Needed: 50,000 shafts a year for a toy boat whose two oars are worked by a crank on each side. Distances are from the boat's centreplane, along the shaft.
- Runs in plain plastic holes of 2.75 mm, from 3.2 to 8 mm to starboard and 4.7 to 8 mm to port.
- Carries a nylon clutch hub, pressed on, with a 2.75 mm bore from 3 mm to starboard to 4.5 mm to port.
- A plastic crank is pressed on each end. Its hub takes the shaft from 11.5 to 18 mm out; its mouth is 2.45 mm for the first 1.5 mm, and the socket beyond is moulded to the shaft's end.
- The cranks must only go on in phase with each other.
- Torque up to 55 mN m, and 5.8 N across the shaft at 21 mm out on one side.
- About 40 rpm, greased, near water.

Stainless wire resists splashes and serves as its own bearing journal. The shape is a short stepped pin, so it's headed and not turned.

The shaft is 36 mm long and 2.5 mm across, which gives 0.25 mm of play in the holes. The middle 6 mm is upset to 2.8 mm. There the hub grips on a knurl, while the rest of the shaft slips through the hub's bore. A second knurl, from 11.5 to 12.8 mm out on each side, holds the crank. The model leaves the knurls out. They stand 0.15 mm proud on the diameter: 2.95 mm over the middle one, and 2.65 mm over the outer two, which still pass the 2.75 mm bores of hub and bearings.

Each end steps down to 2.3 mm for 5 mm and has one flat, 1.8 mm across from the far side. Both flats face the same way. With a single flat, a crank can't go on half a turn out. The flat finds its socket before the knurl behind it bites, so nothing has to be lined up under the press.

At the flatted end, 8 mm from the load, bending is 5.8 × 8/0.79 = 59 MPa, which is low for this steel.

The model, in build123d:

```python
"""Crankshaft."""

from functools import cache
from build123d import *

RIB_DRAFT = 0.6
LEAD = 0.3  # lead-in chamfer
SHAFT_D = 2.5
SHAFT_L = 36
TIP_D = 2.3
TIP_FLAT = 0.65
TIP_L = 5
GEAR_SEAT_D, GEAR_SEAT_L = 2.8, 6
X = Vector(1, 0, 0)
Z = Vector(0, 0, 1)


def pad(at, way, length, width, height, draft=RIB_DRAFT, corner=0, mode=Mode.ADD, along=X):
    """A rib, block or pocket, length x width at its root and narrowing along way."""
    with BuildSketch(Plane(at, x_dir=along, z_dir=way)) as root:
        RectangleRounded(length, width, corner) if corner else Rectangle(length, width)
    return extrude(root.sketch, amount=height, taper=draft, mode=mode)


def lathe(profile, at=(0, 0, 0), way=Z, mode=Mode.ADD):
    """A round feature from its profile of (diameter, height) pairs along way."""
    seat = Plane(at, z_dir=way)
    with BuildSketch(Plane(seat.origin, x_dir=seat.x_dir, z_dir=-seat.y_dir)) as half:
        Polygon((0, profile[0][1]), *[(d / 2, h) for d, h in profile], (0, profile[-1][1]), align=None)
    revolve(half.sketch, Axis(at, way), mode=mode)


TIP_Z = SHAFT_L / 2 - TIP_L
SHAFT_HALF = [(GEAR_SEAT_D, GEAR_SEAT_L / 2), (SHAFT_D, GEAR_SEAT_L / 2 + 0.4), (SHAFT_D, TIP_Z - 0.2), (TIP_D, TIP_Z), (TIP_D, SHAFT_L / 2 - LEAD), (TIP_D - 2 * LEAD, SHAFT_L / 2)]
SHAFT_PROFILE = [(d, -z) for d, z in SHAFT_HALF[::-1]] + SHAFT_HALF


@cache
def make_crankshaft():
    """To be knurled under the clutch hub and behind both tips; the knurls are not drawn. A tip's flat is well in its crank before the knurl bites, so the cranks go on in phase only."""
    with BuildPart() as shaft:
        lathe(SHAFT_PROFILE)
        for way in (Z, -Z):
            pad(way * TIP_Z + X * (TIP_FLAT + TIP_D / 2), way, TIP_D, SHAFT_D, TIP_L, 0, mode=Mode.SUBTRACT)
    return shaft.part


result = make_crankshaft()
```
